At the far end of a camera slider's belt, a bought toothed wheel turns on an M4 screw that crosses a window 11.2 mm wide. The wheel is 9 mm wide and contains two ball bearings. Their inner rings have a 6 mm bore and are 7.7 across; together with a shim they fill the full 9 mm. Everything outside 8 mm diameter turns.

Design the piece that carries the inner rings on the screw and keeps the wheel off the window's walls. One goes in from each side. The wheel with both pieces must slide into the window by hand before the screw is pushed through, and it may float a few tenths sideways.

The belt pulls with up to 100 N in total, at 50 rpm. Two pieces per slider make 3,000 a year.

A flanged bush does both jobs. It is small and round, so it is turned from free-cutting brass, with journal and bore in one chucking so that they are concentric.

The journal is 5.98 for the 6 mm bore, and the 4.1 hole passes the M4 screw. That leaves a wall of 0.94. Each bush carries 50 N on 5.98 x 4.4 mm, or 1.9 MPa.

The journal is 4.4 long, not 4.5. Two bushes then stay 0.2 apart inside the wheel, and their flanges seat on the rings instead of the bushes meeting first.

The flange is 7.6 across, so it touches only the inner ring and stays clear of the turning parts. At 1 mm thick, two flanges and the wheel make 11 mm. The set slides into the window with 0.2 of play. Lead-ins of 0.3 ease journal and screw into place.

CAD program (FreeCAD, mm):

```python
"""Idler bush."""

import FreeCAD as App
import Part
from FreeCAD import Vector

LEAD_IN = 0.3
FLANGE_THICK = 1
TREAD_WIDTH = 7
WHEEL_WIDTH = TREAD_WIDTH + 2 * FLANGE_THICK
BUSH_BORE = 4.1
IDLER_JOURNAL_D, IDLER_SHOULDER_D, IDLER_BUSH_FLANGE, CLAMP_GAP = 5.98, 7.6, 1, 0.1
IDLER_JOURNAL = WHEEL_WIDTH / 2 - CLAMP_GAP


def plain_holes(shape, mouths, d, depth):
    return shape.cut([Part.makeCylinder(d / 2, depth, m - Vector(0, 0, depth)) for m in mouths])


def countersinks(shape, mouths, d, depth):
    return shape.cut([Part.makeCone(d / 2 - depth, d / 2, depth, m - Vector(0, 0, depth)) for m in mouths])


def led_holes(shape, mouths, d, depth):
    """Holes with a lead-in chamfer."""
    shape = plain_holes(shape, mouths, d, depth)
    return countersinks(shape, mouths, d + 2 * LEAD_IN, 2 * LEAD_IN)


bush = Part.makeCylinder(IDLER_JOURNAL_D / 2, IDLER_JOURNAL, Vector(0, 0, -IDLER_JOURNAL))
bush = bush.makeChamfer(LEAD_IN, [min(bush.Edges, key=lambda e: e.CenterOfMass.z)])
bush = bush.fuse(Part.makeCylinder(IDLER_SHOULDER_D / 2, IDLER_BUSH_FLANGE)).removeSplitter()
bush = led_holes(bush, [Vector(0, 0, IDLER_BUSH_FLANGE)], BUSH_BORE, IDLER_BUSH_FLANGE + IDLER_JOURNAL)

result = bush.removeSplitter()
Part.show(result)
```
